We need a removable food container for a cooking machine, 4,000 a year. It holds at least 0.15 litre, up to 0.4 kg, and empties downward when its floor is drawn away.

Datum: centre of its nest on the machine's slide plate, x outward, z up, mm. The floor is a separate steel shutter, top face z 4.8, that slides 70.5 toward +x. Its two hems hook over the container: undersides at z 8.2, inner edges at y ±31, side walls at y ±33.8. Shut, its front edge is at x −44, and it must stop there. A soft lip will be moulded on under the outlet, 2.5 wide, between z 6.1 and the shutter.

The outlet is 68 × 56, corner radius 14, centred at x −7. The nest is a pocket from x −47.3 to 39.8, 70 wide. Two ledges in its front corners, top face z 6.1, reach from x −47.3 to −44.3 and outward from y ±9; they must carry the container's front when the floor is drawn away. The user lifts the container by hand through a well of 99 × 87, corner radius 30.5. In use it passes under a ceiling at z 40. Dishwasher, food contact.

Outlet and well fix the two ends; the wall between them has to let food slide. The body flares over 20 of height from the 68 × 56 throat to 98 × 86, at 44 degrees or steeper, and ends at z 39, under the ceiling. It holds 0.19 litre.

PP stands dishwashers and food, and 1.5 walls mould well. The flange under the flare is an undercut, so four slides form the outside above it.

That flange, 2 thick, is the shutter's track. Two runners below it are 1 high, so flange and runner take 3.0 of the 3.4 between shutter and hems. The 0.4 of play lets the shutter slide, and the runners keep a heavy load off the soft lip. A lug at the front, 16 wide, stops the shutter. It passes between the nest's ledges with 1 to spare on each side, and the flange's nose lies on them. Inside, a fin 2 thick gives fingers a grip, since the rim lies close to the well.

The model, in build123d:

```python
"""Bin."""

import functools
from build123d import *

BIN_L = 98
BIN_W = 86
BIN_R = 30
BIN_H = 39
BIN_WALL = 1.5
THROAT_X = -7
THROAT_L = 68
THROAT_W = 56
THROAT_R = 14
FLARE_H = 20
FIN_T = 2
FLANGE_Z, FLANGE_TOP, FLANGE_OUT, FLANGE_NOSE, NOSE_LUG = 6.1, 8.1, 5, -47, 16
SHUTTER_Z = 4
SHUTTER_T = 0.8
SHUTTER_FRONT = -44
SHUTTER_REAR = 39.5
SHUTTER_TOP = SHUTTER_Z + SHUTTER_T
RUNNER_PLAY = 0.3  # with the hem's play, a shutter has 0.4; over the scatter of both pieces that is 0.1 to 0.7, and its wiper stays bent 0.2 or more
HEM_IN = 3
DOWN = (Align.CENTER, Align.CENTER, Align.MAX)
CUT = Mode.SUBTRACT


def tub(w, d, r, *levels, at=(0, 0)):
    """A block with round corners whose outline is set in by a given amount at each height: levels are (z, inset)."""
    with BuildPart() as block:
        for z, inset in levels:
            with BuildSketch(Plane.XY.offset(z)), Locations(at):
                if min(w, d) <= 2 * r:
                    Circle(r - inset)
                elif r:
                    RectangleRounded(w - 2 * inset, d - 2 * inset, r - inset)
                else:
                    Rectangle(w - 2 * inset, d - 2 * inset)
        loft(ruled=True)
    return block.part


BIN = (BIN_L, BIN_W, BIN_R, THROAT_W)


def throat(w, *levels):
    return tub(THROAT_L, w, THROAT_R, *levels, at=(THROAT_X, 0))


def hopper(sizes, wall):
    """A bin's outside (wall 0) or its room: it flares from the throat to the rim."""
    length, width, corner, w = sizes
    knee, out = FLANGE_TOP + wall / 2, BIN_WALL - wall
    with BuildPart() as block:
        add(throat(w, (FLANGE_Z, -out), (knee, -out)))
        add(tub(length, width, corner, (knee + FLARE_H, wall + 0.2), (BIN_H, wall)))
        flats = block.faces().filter_by(Plane.XY).sort_by(Axis.Z)
        loft([flats[1], flats[2]], ruled=True)
    return block.part


def bin_room(sizes):
    with BuildPart() as room:
        add(hopper(sizes, BIN_WALL))
        reach = sizes[0] / 2 - THROAT_X - THROAT_L / 2 - 1
        add(tub(reach, FIN_T, 0, (FLANGE_TOP, 0), (BIN_H, 0.3), at=(sizes[0] / 2 - reach / 2, 0)), mode=CUT)  # a fin to lift the bin by
    return room.part


def bin_body(sizes):
    edge = sizes[3] / 2
    with BuildPart() as body:
        add(hopper(sizes, 0))
        with BuildSketch(Plane.XY.offset(FLANGE_Z)):  # the shutter's hems run on this flange
            side = [(SHUTTER_REAR, edge + FLANGE_OUT), (-SHUTTER_REAR, edge + FLANGE_OUT), (FLANGE_NOSE, edge - 8)]
            Polygon(*side, *[(x, -y) for x, y in side[::-1]], align=None)
        extrude(amount=FLANGE_TOP - FLANGE_Z)
        with Locations(*[(0, s * (edge + HEM_IN + 0.9), FLANGE_Z) for s in (-1, 1)]):
            Box(2 * SHUTTER_REAR, 1.6, FLANGE_Z - SHUTTER_TOP - RUNNER_PLAY, align=DOWN)  # runners, which keep a heavy load off the wiper
        with Locations((SHUTTER_FRONT, 0, FLANGE_Z)):
            Box(2, NOSE_LUG, FLANGE_Z - SHUTTER_Z - 0.2, align=(Align.MAX, Align.CENTER, Align.MAX))  # the shutter's stop
        add(bin_room(sizes), mode=CUT)
    return body.part


@functools.cache
def make_bin():
    return bin_body(BIN)


result = make_bin()
```
